A benchtop tube filler stands on this plate, with a cabinet at the rear and an open deck in front. Datum: middle of the width, cabinet front, top surface; x right, y rearward, in mm.

- Cabinet: 625 wide, y 0 to 160. M4 screws from below at x 0 and ±200, y 10.5, and at x ±302, y 45 and 95.
- Two uprights at x -289 and 105: M6 screws from below at y 51 and 111, a 5 mm dowel in each at y 81.
- Electrical plate: M4 at x -227, -92 and 43, y 45. Earth screw: M4 at (265, 65).
- Rack stop pins: M3 at (-253, -42) and (-53, -36).
- Rubber feet, 38 across: M4 at x ±285, y -243 and 133.
- Front edge between y -265 and -300.
- Carries 27 kg; weighs under 9 kg.
- Spills on the deck must not run into the feet.
- 100 a year.

The mass limit decides the material. A 625 x 430 x 10 mm plate weighs 7.3 kg in 6061 and about 21 kg in steel. If all 27 kg stood in the middle of the 570 mm between the feet, it would sag about 0.4 mm.

Ten millimetres also allows blind threads for the feet. They are drilled 8.1 deep from below, which leaves 1.9 mm of closed deck above them.

The heads of the uprights' M6 screws are sunk into the underside, because the left rear foot covers the edge of one. Their centres are 22.4 mm apart, but the foot's radius of 19 and the M6 head's of 5 need 24 if the head stands proud. The counterbores are 11 wide and 6.5 deep, so the 6 mm heads lie 0.5 mm below the surface, with 3.5 mm of plate to clamp. The foot goes on after the screw.

All four counterbores are alike, so one length of screw serves. The uprights' designer is asked for M6 x 16 screws in place of M6 x 20. They reach 12.5 mm into the uprights, whose threads are 13 deep; the longer ones would reach 16.5 and jam.

The left upright's dowel has a round hole of 5.03. The right one has a slot 5.1 wide that runs along x. The pair fixes position and angle, and the slot takes up any error in the distance between the uprights.

The outline is laser-cut. A router then chamfers the edges by 0.8 mm and cuts the dowel slot, and the holes are drilled in a jig; the M6 holes are then counterbored from below, and the left dowel's is reamed to 5.03. The front corners have a 10 mm radius and the rear ones 2 mm. Anodising suits a deck that is wiped wet.

The part in CadQuery (millimetres):

```python
"""Base plate."""

import cadquery as cq

PITCH = {3: 0.5, 4: 0.7, 5: 0.8, 6: 1.0}
CLEAR = {3: 3.4, 4: 4.5, 5: 5.5, 6: 6.6}
LOOSE_M4 = 5  # for the screws that meet the welded cabinet
WIDTH, DECK, DEPTH = 625, 270, 160
BASE_T, BASE_R, BASE_CHAMFER = 10, 10, 0.8
FEET = [(x, y) for x in (-285, 285) for y in (-243, 133)]
NUT_LINE = 10.5  # from a wall's outside to the clinch nuts of its flange
SIDE_NUT_X = WIDTH / 2 - NUT_LINE
FRONT_NUTS_X, SIDE_NUTS_Y = (-200, 0, 200), (45, 95)  # in the bottom flanges
FLOOR_NUTS = [(x, NUT_LINE) for x in FRONT_NUTS_X] + [(s * SIDE_NUT_X, y) for s in (-1, 1) for y in SIDE_NUTS_Y]
BASE_EARTH_AT = (265, 65)
RACK_X = -153
RACK_Y = -160
RACK_L = 236
RACK_PIN_X = 100
RACK_PIN_D = 12
RACK_PINS_AT = [(-RACK_PIN_X, RACK_L / 2), (RACK_PIN_X, (RACK_L + RACK_PIN_D) / 2)]
BED_X = -92
BED_Y = 81
BED_L = 384
UPRIGHT_T = 10
UPRIGHT_FEET_Y = (-30, 30)
UPRIGHT_SINK_D, UPRIGHT_SUNK = 11, 6.5  # for the M6 heads, one of which lies partly under a foot
DOWEL_D = 5
DOWEL_PLAY = (0.03, 0.1)
UPRIGHTS_X = (BED_X - (BED_L + UPRIGHT_T) / 2, BED_X + (BED_L + UPRIGHT_T) / 2)
UPRIGHT_SCREWS = [(x, BED_Y + y) for x in UPRIGHTS_X for y in UPRIGHT_FEET_Y]
TRAY_Y = 24
TRAY_FEET = [(x, 21) for x in (-135, 0, 135)]


def tap(plate, d, depth, places, way=-1):
    """Blind threads, drilled three pitches deeper."""
    return (
        plate.pushPoints(places)
        .circle(d / 2)
        .cutBlind(way * depth)
        .pushPoints(places)
        .circle((d - PITCH[d]) / 2)
        .cutBlind(way * (depth + 3 * PITCH[d]))
    )


def base_blank():
    return (
        cq.Workplane("XY")
        .box(WIDTH, DECK + DEPTH, BASE_T, centered=(True, False, False))
        .translate((0, -DECK, -BASE_T))
        .edges("|Z and <Y")
        .fillet(BASE_R)
        .edges("|Z and >Y")
        .fillet(2)
    )


plate = base_blank().faces("|Z").edges().chamfer(BASE_CHAMFER)

# from above
plate = tap(plate, 4, 6, [BASE_EARTH_AT])
plate = (
    plate.pushPoints(FLOOR_NUTS)
    .hole(LOOSE_M4)
    .pushPoints([(BED_X + x, TRAY_Y + y) for x, y in TRAY_FEET])
    .hole(4)
    .pushPoints([(RACK_X + x, RACK_Y + y) for x, y in RACK_PINS_AT])
    .hole(3)
    .pushPoints(UPRIGHT_SCREWS)
    .hole(CLEAR[6])
    .pushPoints([(UPRIGHTS_X[0], BED_Y)])
    .hole(DOWEL_D + DOWEL_PLAY[0])
    .pushPoints([(UPRIGHTS_X[1], BED_Y)])
    .slot2D(2 + DOWEL_D + DOWEL_PLAY[1], DOWEL_D + DOWEL_PLAY[1])
    .cutBlind(-BASE_T)
)

# from below
plate = plate.copyWorkplane(cq.Workplane("XY", origin=(0, 0, -BASE_T)))
plate = tap(plate, 4, 6, FEET, way=1)
plate = plate.pushPoints(UPRIGHT_SCREWS).circle(UPRIGHT_SINK_D / 2).cutBlind(UPRIGHT_SUNK)

result = plate
```
